The sprocket turns a robot's rubber track through lugs on the belt's inside.

- Lugs are 25 mm apart along the belt's cords, which lie 3.6 mm outside its inner face. Each is 8 mm high, 11 mm long at its root and 7 mm at its tip, and 22 mm wide.
- The belt's inner face runs at a radius of 72 mm, on drums beside the sprocket. The sprocket must not lift it.
- The drums bear on its side faces, 22 mm apart.
- Spigots of 24 mm enter 4 mm from both sides and centre it.
- Six M6 screws on a 48 mm circle go through the stack.
- Peak torque 110 N m, at up to 145 rpm.
- Mud and grit get between lugs and teeth.
- Two per machine, 40 a year.

The cords run at 72 + 3.6 = 75.6 mm, and 2 pi x 75.6 / 25 gives 19 teeth. For 40 a year I mill them from 6061-T6 in two set-ups.

Each gap follows the lug with about 1.8 mm of play on both flanks and 1.5 mm under its tip, which leaves mud some room. The 3.5 mm corner radii let a 6 mm cutter go round. The teeth end at a radius of 71.8 mm, so the drums carry the belt.

If one tooth took the whole peak at its tip, it would see 110 / 0.0718 = 1,530 N. With 9.3 mm of lever on a root 10.7 x 22 mm, that bends it to 34 MPa.

The 24 mm bore goes right through and takes both spigots. Six 20 mm holes on a 90 mm circle save 0.11 kg and leave 7.5 mm under the gaps.

The model, in CadQuery:

```python
"""Sprocket."""

import math
import cadquery as cq


def polar(radius, angle):
    return radius * math.cos(math.radians(angle)), radius * math.sin(math.radians(angle))


def circle_of(pcd, count, start=0):
    return [polar(pcd / 2, start + 360 * k / count) for k in range(count)]


CLEAR = {2: 2.4, 2.5: 2.9, 3: 3.4, 4: 4.5, 5: 5.5, 6: 6.6, 8: 9, 10: 11}
LEAD_IN = 0.5
WHEEL_R = 72
LUG_H = 8
LUG_ROOT = 12
LUG_TIP = 7
SPROCKET_TEETH = 19
SPROCKET_W = 22
SPROCKET_PLAY = 1.5
HUB_SPIGOT_D = 24
HUB_OUT_HOLES = circle_of(48, 6)


def bore(part, d, top):
    """A fitting bore right through, with a lead-in at its upper mouth."""
    return (
        part.copyWorkplane(cq.Workplane("XY", origin=(0, 0, top)))
        .pushPoints([(0, 0)])
        .cskHole(d, d + 2 * LEAD_IN, 90)
    )


root, flank = WHEEL_R - LUG_H - SPROCKET_PLAY, LUG_ROOT / 2 + SPROCKET_PLAY
gap = (
    cq.Workplane("XY")
    .polyline([
        (root, -LUG_TIP / 2 - SPROCKET_PLAY),
        (WHEEL_R + 1, -flank),
        (WHEEL_R + 1, flank),
        (root, LUG_TIP / 2 + SPROCKET_PLAY),
    ])
    .close()
    .extrude(SPROCKET_W / 2, both=True)
    .edges("|Z").edges("<X").fillet(3.5)
)

sprocket = cq.Workplane("XY").circle(WHEEL_R - 0.2).extrude(SPROCKET_W / 2, both=True)
for k in range(SPROCKET_TEETH):
    sprocket = sprocket.cut(gap.rotate((0, 0, 0), (0, 0, 1), 360 * k / SPROCKET_TEETH))

sprocket = (
    sprocket.copyWorkplane(cq.Workplane("XY", origin=(0, 0, SPROCKET_W / 2)))
    .pushPoints(HUB_OUT_HOLES).hole(CLEAR[6])
    .pushPoints(circle_of(90, 6, 30)).hole(20)
)
sprocket = bore(sprocket, HUB_SPIGOT_D, SPROCKET_W / 2)

result = sprocket
```
